The satellite's battery should keep its own temperature and not follow the wall it hangs on. At each of its four corners, an M4 screw pulls the battery's aluminium base plate toward the wall. I want a spacer there that lets little heat through.

In the wall, each screw runs into a metal insert 11 mm across, flush with a thin skin. Only the insert can take pressure. The plate is flat around its 4.5 mm hole. The screw clamps with about 1 kN, and the spacer must not creep or crumble under it in vacuum.

Aim for less than 0.1 W/K through all four spacers together. The gap between plate and wall should stay under 3 mm, since the screws' length is settled. One set of four is needed a year.

Heat flow falls with thickness, and the gap may be 3 mm at most, so the material has to do most of the work. Aluminium would be a bridge; a soft plastic would creep under the screw. Phenolic laminate is stiff and conducts only about 0.3 W/m K.

A ring 14 mm across with a 6.6 mm hole, 2 mm thick, has 120 mm² of face. Each passes 0.3 x 120e-6 / 0.002 = 0.018 W/K, so four pass 0.07 W/K, inside the aim.

Pressure counts only over the 11 mm insert, where 61 mm² carries the load: 1000 / 61 = 16 MPa, which is low for this laminate. The ring reaches 1.5 mm past the insert all round, so it still covers it when it sits a little off centre.

It is cut from sheet on the laser. Both faces stay as the sheet comes, flat and parallel.

The model, in OpenSCAD:

```openscad
// Thermal washer.

$fn = 96;

WASHER_D = 14;
WASHER_T = 2;
CLEARANCE = 6.6;  // M6

eps = 0.01;

module ring(outer, inner, z0, z1) {
    translate([0, 0, z0])
        difference() {
            cylinder(d = outer, h = z1 - z0);
            translate([0, 0, -eps])
                cylinder(d = inner, h = z1 - z0 + 2 * eps);
        }
}

ring(WASHER_D, CLEARANCE, 0, WASHER_T);
```
